Design the body of a small four-wheel robot; 150 a year, dry outdoor use. Datum: middle of the deck's top, x lengthwise, y across; the floor is 98 mm below.

- Four gearmotors, 36 mm across: axes at x ±135, 22 mm down; faces at y ±135.5, pointing outward. Each has a 16 mm boss, 2 mm high, and four M3 threads, 6.5 mm deep, on a 26 mm circle at 45°. Wheel hubs turn beyond y ±140.
- At rest each shaft carries up to 37 N, 37.5 mm outside the gearbox face. The deck carries 9.6 kg.
- M3 screws: (22 and 54, ±104.25); (-80 ±25.4, 6 ±19.05); (120.5, -48); (42, 126.5).
- 12 mm necks: switch (150, 0), charge socket (161, 22), fuse holder (161, 44), the last with a flat 5.2 mm from its middle toward +x.
- 16 mm grommet (126, 0); thin radio leads (-129, 3).

Keep 50 mm off the floor and within 400 mm length.

One sheet can be deck, motor mount and guard at once, with no tooling to pay for. I use 5052-H32, 2.5 mm thick, because it folds at a 2.5 mm inside radius and welds well. An M3 x 8 motor screw then reaches 5.5 mm into its 6.5 mm thread.

The blank is laser cut and four skirts are folded down, to 356 x 276 x 43 mm. The skirts' outer faces lie at y ±138, 2 mm short of the hubs. At 43 mm deep they cover the motors, which reach 40 mm down, and leave 55 mm to the floor.

The end skirts lap the side skirts with a 0.2 mm root gap for TIG welding. A 1 mm slit, ended by a 2.5 mm hole, relieves each deck corner where two bends meet.

Holes of 16.2 mm centre the gearboxes. The fuse holder's hole has a flat, so the holder cannot turn with its cap. Exposed edges, and the bare hole for the radio leads, are broken by 0.2 mm.

The model, in CadQuery:

```python
"""Tray. One blank, four skirts folded down; the end skirts lap the side skirts and are TIG welded to them. The deck's top is z = 0."""

import math
import cadquery as cq

WHEELBASE = 270
TYRE_D = 152
AXLE_Z = TYRE_D / 2
M3_CLEAR = 3.4
TRAY_L = 356
TRAY_W = 276
TRAY_H = 43
TRAY_T = 2.5
TRAY_BEND = 2.5  # inside radius
EDGE_BREAK = 0.2  # on the cut edges that a hand or a lead meets
CORNER_GAP = 0.2  # root gap of the corner welds; their beads are left out
MITRE_L, MITRE_W, MITRE_HOLE = 15, 1, 2.5  # relief slit across each corner of the deck, and the hole that ends it
MITRE_BACK = MITRE_W / math.sqrt(2)  # the bends end this much short of the corner
DECK_Z = 98
PILOT_HOLE = 16.2  # takes the gearbox's centring boss
RADIO_HOLE_AT = (-129, 3)
RADIO_HOLE = 10  # deburred and left bare; only the 5 V servo leads pass it
GROMMET_AT = (126, 0)  # behind the batteries
GROMMET_HOLE = 16
SWITCH_AT = (150, 0)  # behind the batteries
PANEL_X = 161  # the rear gearmotors slide out ahead of the charge socket and its fuse
SOCKET_AT, FUSE_AT = (PANEL_X, 22), (PANEL_X, 44)
PANEL_HOLE = 12.2
FUSE_HOLE_FLAT = 5.4  # from the hole's middle; keeps the holder from turning with its cap
BATTERY_X = 38
BATTERY_H = 94
BATTERY_OVER = 1  # a case may be this much over its size
STRAP_T = 2
STRAP_SPAN = 2 * (BATTERY_H + BATTERY_OVER) + 0.5  # between the legs; it goes over two cases at their largest
STRAP_SCREW_PITCH = 32
STRAP_SCREW_Y = STRAP_SPAN / 2 + STRAP_T + 7
STRAP_SCREWS = [(BATTERY_X + i * STRAP_SCREW_PITCH / 2, j * STRAP_SCREW_Y) for j in (-1, 1) for i in (-1, 1)]
MOTOR_PCD = 26
DRIVER_AT = (-80, 6)
DRIVER_HOLES = [(i * 25.4, j * 19.05) for i in (-1, 1) for j in (-1, 1)]  # its 2 x 1.5 inch pattern
DRIVER_SCREWS = [(DRIVER_AT[0] + x, DRIVER_AT[1] + y) for x, y in DRIVER_HOLES]
INLINE_FUSES = [(131, -48, 90), (42, 116, 0)]  # x, y, turn; one within 180 mm of each battery's plus tab
INLINE_EAR_Y = 10.5


def polar(r, degrees):
    return r * math.cos(math.radians(degrees)), r * math.sin(math.radians(degrees))


def spot(x, y, turn):
    return cq.Location((x, y, 0), (0, 0, turn))


INLINE_SCREWS = [(spot(*at) * cq.Location((0, INLINE_EAR_Y, 0))).toTuple()[0][:2] for at in INLINE_FUSES]
MOTOR_SCREWS = [polar(MOTOR_PCD / 2, 45 + 90 * k) for k in range(4)]
DECK_HOLES = [
    *[(at, M3_CLEAR) for at in STRAP_SCREWS + DRIVER_SCREWS + INLINE_SCREWS],
    (RADIO_HOLE_AT, RADIO_HOLE),
    (GROMMET_AT, GROMMET_HOLE),
    *[(at, PANEL_HOLE) for at in (SOCKET_AT, SWITCH_AT)],
]

outer = TRAY_BEND + TRAY_T
flat_l, flat_w = TRAY_L - 2 * outer, TRAY_W - 2 * outer
folds = (("YZ", flat_w, flat_l, TRAY_L - 2 * (TRAY_T + CORNER_GAP)), ("XZ", flat_l, flat_w, TRAY_W))

tray = cq.Workplane().rect(flat_l, flat_w).extrude(-TRAY_T)
for plane, across, along, skirt in folds:
    bend = (  # the bends
        cq.Workplane(plane)
        .center(across / 2, -outer)
        .moveTo(0, outer)
        .threePointArc(polar(outer, 45), (outer, 0))
        .lineTo(TRAY_BEND, 0)
        .threePointArc(polar(TRAY_BEND, 45), (0, TRAY_BEND))
        .close()
        .extrude(along / 2 - MITRE_BACK, both=True)
    )
    side = (  # the skirts
        cq.Workplane(plane)
        .center(across / 2 + TRAY_BEND, -TRAY_H)
        .rect(TRAY_T, TRAY_H - outer, centered=False)
        .extrude(skirt / 2, both=True)
    )
    for turn in (0, 180):
        tray = tray.union(bend.rotate((0, 0, 0), (0, 0, 1), turn))
        tray = tray.union(side.rotate((0, 0, 0), (0, 0, 1), turn))

for at, d in DECK_HOLES:
    tray = tray.cut(cq.Workplane(origin=(*at, 0)).circle(d / 2).extrude(-TRAY_T))

slit_end = MITRE_L - math.sqrt((MITRE_HOLE / 2) ** 2 - (MITRE_W / 2) ** 2)
for i in (-1, 1):
    for j in (-1, 1):
        corner = spot(i * flat_l / 2, j * flat_w / 2, math.degrees(math.atan2(-j, -i)))
        tray = tray.cut(
            cq.Workplane(cq.Plane(corner))
            .moveTo(0, -MITRE_W / 2)
            .lineTo(slit_end, -MITRE_W / 2)
            .threePointArc((MITRE_L + MITRE_HOLE / 2, 0), (slit_end, MITRE_W / 2))
            .lineTo(0, MITRE_W / 2)
            .close()
            .extrude(-TRAY_T)
        )

flat_y = math.sqrt((PANEL_HOLE / 2) ** 2 - FUSE_HOLE_FLAT**2)
tray = tray.cut(
    cq.Workplane(origin=(*FUSE_AT, 0))
    .moveTo(FUSE_HOLE_FLAT, -flat_y)
    .threePointArc((-PANEL_HOLE / 2, 0), (FUSE_HOLE_FLAT, flat_y))
    .close()
    .extrude(-TRAY_T)
)

# gearmotor seats in both side skirts
seats = [(-WHEELBASE / 2, AXLE_Z - DECK_Z), (WHEELBASE / 2, AXLE_Z - DECK_Z)]
tray = tray.cut(
    cq.Workplane("XZ")
    .pushPoints(seats)
    .circle(PILOT_HOLE / 2)
    .pushPoints([(x + dx, z + dz) for x, z in seats for dx, dz in MOTOR_SCREWS])
    .circle(M3_CLEAR / 2)
    .extrude(TRAY_W / 2, both=True)
)

corner_edges = tray.edges().filter(
    lambda e: abs(e.Center().x) > flat_l / 2 - MITRE_L and abs(e.Center().y) > flat_w / 2 - MITRE_L
)
slits = corner_edges.filter(lambda e: abs(e.Center().z) < 1e-4)
bend_ends = corner_edges.filter(lambda e: e.geomType() == "CIRCLE" and math.isclose(e.radius(), outer, abs_tol=1e-5))
corners = corner_edges.filter(lambda e: abs(e.Center().x) + abs(e.Center().y) > (TRAY_L + TRAY_W) / 2 - 1e-3)
radio_hole = tray.edges("%CIRCLE").filter(
    lambda e: math.isclose(e.radius(), RADIO_HOLE / 2, abs_tol=1e-5) and e.IsClosed()
)
tray = tray.edges("<Z").add(slits).add(bend_ends).add(corners).add(radio_hole).chamfer(EDGE_BREAK)

for plane, across, along, _ in folds:  # the skirts' top edges, past the ends of the bends
    for j in (-1, 1):
        tray = tray.cut(
            cq.Workplane(plane)
            .workplane(offset=j * (along / 2 - MITRE_BACK))
            .pushPoints([(i * (across / 2 + outer), -outer) for i in (-1, 1)])
            .polygon(4, 2 * EDGE_BREAK)
            .extrude(j * 2 * outer)
        )

result = tray
```
